- Insulates and shapes the end turns of a 12-tooth stator. The same piece serves both core ends; 240,000 a year.
- Datum: core end face, height outward; teeth at 15° + 30°k.
- Core: bore 24.6 mm, teeth 3.4 mm wide, slots from radius 13 to 16.2 mm, mouths 1.5 mm. Holes of 1.4 mm at radius 18.8 mm, 135° and 315°.
- Slot film, 0.15 mm thick, stands 1.7 mm out of the core and must be overlapped.
- End turns build up 2.05 mm high.
- One end: a connection board from 4.85 to 5.85 mm, to be supported and located at radius 16.9 mm, 45° + 90°k. It takes 24 pins, 0.6 x 4.5 mm, ending at 6.1 mm, 16.9 mm out along each tooth and 1.9 mm to either side.
- Other end: a flange trough, radius 12.3 to 18.3 mm, floor at 6.05 mm.
- Class 130 winding; later buried in moulding compound.

Film, wire, pins and board all meet here, so one glass-filled PBT ring does the work of many loose pieces, and injection moulding forms it in one shot.

A 2 mm floor lies over each tooth, with 0.5 mm rounded edges for the wire. With 2.05 mm of turns this gives cheeks 4.05 mm high. Gaps between the outer cheeks let the compound reach the coils.

The slots continue those of the core for 1.8 mm and are then shallower by the film's thickness, so the 1.7 mm of film ends just short of a ledge.

Two pegs, 1.48 mm thick and 2.8 mm long, press into the core. Pin holes are 0.52 mm, a 0.08 mm press, and 2.45 mm deep.

Four rests, 0.8 mm high, carry the board at 4.85 mm. Studs 2 mm high pass the board at one end. At the other they reach 6.05 mm and stand on the trough's floor, so one mould serves both ends.

The model, in build123d:

```python
"""Insulator."""

import functools
import math
from build123d import *

FRAME = 40
FLANGE_T = 5
HALF = FRAME / 2
TROUGH_DEPTH = 2
EDGE_R = 0.5
TEETH = 12
LAMINATIONS = 94
LAMINATION_T = 0.35
PITCH = 360 / TEETH
TOOTH_ANGLES = [PITCH * (k + 0.5) for k in range(TEETH)]
CORE_Z, CORE_L = 9.05, LAMINATIONS * LAMINATION_T
CORE_END_Z = CORE_Z + CORE_L
BORE_D = 24.6
TOOTH_W, SHOE_R, YOKE_R, SLOT_MOUTH, SLOT_CORNER = 3.4, 13, 16.2, 1.5, 0.2
PEG_R, PEG_ANGLES, PEG_HOLE_D, PEG_FIT, PEG_SHEETS, LUG_W = 18.8, (135, 315), 1.4, 0.08, 8, 2.6  # in the corners, clear of the flux
LINER_T = 0.15
LINER_LAP = 1.7
LINER_PLAY = 0.1
INSULATOR_H = 4.05
INSULATOR_FLOOR = 2
INSULATOR_R = 17.8
CHEEK_W = 6.4
STUD_R, STUD_ANGLES, STUD_D, STUD_H, REST = 16.9, (45, 135, 225, 315), 1, CORE_Z - INSULATOR_H - FLANGE_T + TROUGH_DEPTH, (1.4, 2.2)
TERMINAL_AT = (16.9, 1.9)
TERMINAL_D = 0.6
TERMINAL_L = 4.5
TERMINAL_FIT = 0.08
BOARD_RISE = 0.8
RING_BOARD_Z, BOARD_T, TAIL = CORE_END_Z + INSULATOR_H + BOARD_RISE, 1, 0.25
TERMINAL_Z = RING_BOARD_Z + BOARD_T + TAIL - TERMINAL_L
UP = (Align.CENTER, Align.CENTER, Align.MIN)
DOWN = (Align.CENTER, Align.CENTER, Align.MAX)


def turned(x, y, angle):
    a = math.radians(angle)
    return x * math.cos(a) - y * math.sin(a), x * math.sin(a) + y * math.cos(a)


def circle_of(radius, angles):
    return [turned(radius, 0, a) for a in angles]


def outline(corners):
    """A face through corners (x, y, radius)."""
    with BuildSketch() as sketch:
        with BuildLine():
            Polyline(*(c[:2] for c in corners), close=True)
        make_face()
        for x, y, radius in corners:
            if radius:
                fillet(sketch.vertices().sort_by_distance((x, y, 0))[0], radius)
    face = sketch.face()
    return face if face.normal_at().Z > 0 else -face


TERMINALS = [turned(TERMINAL_AT[0], side * TERMINAL_AT[1], a) for a in TOOTH_ANGLES for side in (-1, 1)]


def between_cheeks():
    """The gap between two outer cheeks of an insulator, about +x, through which the resin reaches the coils and closes over the liner's end."""
    side = [(*turned(x, -CHEEK_W / 2, PITCH / 2), 0) for x in (COIL_OUT, HALF)]
    return outline([(COIL_OUT / math.cos(math.radians(PITCH / 2)), 0, 0), *((x, -y, r) for x, y, r in side), *side[::-1]])


def insulator_lugs():
    with BuildSketch() as lugs:
        with PolarLocations(PEG_R - LUG_W / 2, len(PEG_ANGLES), PEG_ANGLES[0]):
            SlotCenterToCenter(LUG_W, LUG_W)
    return lugs.sketch


@functools.cache
def insulator_studs():
    """From z = 0 at the cheeks: rests for the connection board, and studs that locate it, or stand on the flange."""
    with BuildPart() as studs:
        with PolarLocations(STUD_R, len(STUD_ANGLES), STUD_ANGLES[0]):
            Box(*REST, BOARD_RISE, align=UP)
            Cylinder(STUD_D / 2, STUD_H, align=UP)
    return studs.part


def slot_corners(ledge=0, corner=SLOT_CORNER):
    """A slot about +x, from inside the bore; ledge makes it shallower at shoe and yoke."""
    half, mouth, shoe, yoke = PITCH / 2, SLOT_MOUTH / 2, SHOE_R + ledge, YOKE_R - ledge
    lip = (shoe - mouth * math.sin(math.radians(half))) / math.cos(math.radians(half))
    side = [(BORE_D / 2 - 1, mouth, 0), (lip, mouth, corner), *((*turned(r, -TOOTH_W / 2, half), corner) for r in (shoe, yoke))]
    return [*((x, -y, r) for x, y, r in side), (yoke / math.cos(math.radians(half)), 0, 0), *side[::-1]]


COIL_IN = SHOE_R + LINER_T
COIL_OUT = YOKE_R - LINER_T


@functools.cache
def make_insulator():
    # One ring for each end of the core, whose face is z = 0. Its slots continue the core's, and the liners lap into them up to a ledge
    slot, past_ledge, gap = outline(slot_corners(corner=0)), outline(slot_corners(LINER_T, 0)), between_cheeks()
    lugs, studs = insulator_lugs(), insulator_studs()
    with BuildPart() as winding_room:
        with BuildSketch(Plane.YZ.offset(COIL_IN)):
            Rectangle(CHEEK_W, INSULATOR_H, align=(Align.CENTER, Align.MIN))
            RectangleRounded(TOOTH_W, 2 * INSULATOR_FLOOR, EDGE_R, mode=Mode.SUBTRACT)
        extrude(amount=COIL_OUT - COIL_IN)
    with BuildPart() as insulator:
        Cylinder(INSULATOR_R, INSULATOR_H, align=UP)
        extrude(lugs, INSULATOR_FLOOR)
        with BuildSketch():
            Circle(BORE_D / 2)
            with PolarLocations(0, TEETH):
                add(past_ledge)
        extrude(amount=INSULATOR_H, mode=Mode.SUBTRACT)
        with BuildSketch():
            with PolarLocations(0, TEETH):
                add(slot)
        extrude(amount=LINER_LAP + LINER_PLAY, mode=Mode.SUBTRACT)
        with PolarLocations(0, TEETH, TOOTH_ANGLES[0]):
            add(winding_room.part, mode=Mode.SUBTRACT)
        with BuildSketch(Plane.XY.offset(LINER_LAP)):
            with PolarLocations(0, TEETH):
                add(gap)
        extrude(amount=INSULATOR_H, mode=Mode.SUBTRACT)
        with Locations(*circle_of(PEG_R, PEG_ANGLES)):  # pressed into the core
            Cylinder((PEG_HOLE_D + PEG_FIT) / 2, PEG_SHEETS * LAMINATION_T, align=DOWN)
        chamfer(insulator.edges().group_by(Axis.Z)[0], 0.2)
        with Locations((0, 0, INSULATOR_H)):
            add(studs)
            with Locations(*TERMINALS):
                Hole((TERMINAL_D - TERMINAL_FIT) / 2, CORE_END_Z + INSULATOR_H - TERMINAL_Z)
    return insulator.part


result = make_insulator()
```
